On a microscope's stage, a 76 x 26 x 1 mm glass slide is pushed by a sprung finger, with 1 to 3 N at one corner, against this fixed jaw, which carries it 75 mm sideways and 40 mm to and fro. From the optical axis and the stage's top, the slide's right end lies at x = 35.5 and its back edge at y = 27; a cross bar above has its underside at z = 1.4 and M2 screws coming down at (-10, 52) and (16, 52). The finger turns about (-64, 36) on a 9 mm radius hub, in a pivot plate that also sits at z = 1.4 with M2 screws at (-49.5, 31.5) and (-49.5, 42); it must stop at y = 28.5 when closed, and where its lug reaches 62° from the x axis when open. The focused 40x objective's tip stands 1.6 mm above the stage, and everything is wiped with ethanol.

Height decides this part. A flat 1.2 mm sheet under the bar runs 0.2 mm above the stage, meets 0.8 mm of the slide's edge and passes 0.2 mm under the objective.

Stainless 304 is stiff at that thickness and needs no paint, which would use up the clearance and wear off at the slide. One laser cut makes the whole outline, and the holes are tapped in a jig.

The slide's back edge meets two pads, each about 10 mm long, with a recess between them, and its end meets one short edge. That locates it without relying on a long straight cut. A 5.6 mm round relief at the inner corner keeps the glass corner and any chips from holding the slide off.

The outline also stops the finger, with a straight edge at y = 28.5 for closed and a radial edge at 62° for open. The weak spot is the four M2 threads, only three turns each; they are tightened to 0.1 N m and locked.

CAD program (OpenSCAD, mm):

```openscad
// Slide holder.

$fn = 96;
eps = 0.1;

BAR_Y = 52;
FINGER_AT = [-64, 36];

JAW_T = 1.2;
HOLDER_TOP = 1.4;  // low enough to pass under the 40x
SCREW_D = 2;
HOLDER_SCREWS = [for (x = [-10, 16]) [x, BAR_Y]];  // all four are tightened to 0.1 N m and thread-locked
PIVOT_SCREWS = [for (y = [-4.5, 6]) [-49.5, FINGER_AT.y + y]];

function polar(r, angle) = r * [cos(angle), sin(angle)];
function by_pivot(r, angle) = FINGER_AT + polar(r, angle);
function unit(v) = v / norm(v);

// The arc that rounds corner p between its neighbours a and b.
function rounded(a, p, b, r, steps = 24) =
    let (
        u = unit(a - p),
        v = unit(b - p),
        half = acos(u * v) / 2,
        centre = p + unit(u + v) * r / sin(half),
        first = p + u * r / tan(half) - centre,
        start = atan2(first.y, first.x),
        sweep = -sign(cross(u, v)) * (180 - 2 * half)
    )
    [for (i = [0:steps]) centre + polar(r, start + sweep * i / steps)];

// A polygon; a third number rounds that corner.
module outline(points) {
    n = len(points);
    xy = [for (p = points) [p[0], p[1]]];
    polygon([
        for (i = [0:n - 1])
            each len(points[i]) > 2
                ? rounded(xy[(i + n - 1) % n], xy[i], xy[(i + 1) % n], points[i][2])
                : [xy[i]]
    ]);
}

// The fixed jaw takes a 76 x 26 slide against two pads and one end.
module holder_flat() {
    jaw = [
        [43.5, 13, 2], [43.5, 38, 3], [28, 38, 1], [28, 55.5, 1], [-36, 55.5, 3],
        by_pivot(14.5, 62), by_pivot(10.3, 62),
        [-53.8, 39], [-53.8, 28.5], [-38, 28.5], [-38, 27],
        [-28, 27], [-28, 32, 1], [22, 32, 1], [22, 27], [35.5, 27], [35.5, 13, 1]
    ];
    difference() {
        outline(jaw);
        translate([34.5, 26]) circle(r = 2.8);
    }
}

difference() {
    translate([0, 0, HOLDER_TOP - JAW_T])
        linear_extrude(height = JAW_T)
            holder_flat();

    for (at = concat(HOLDER_SCREWS, PIVOT_SCREWS))
        translate([at.x, at.y, HOLDER_TOP - JAW_T - eps])
            cylinder(d = SCREW_D, h = JAW_T + 2 * eps);
}
```
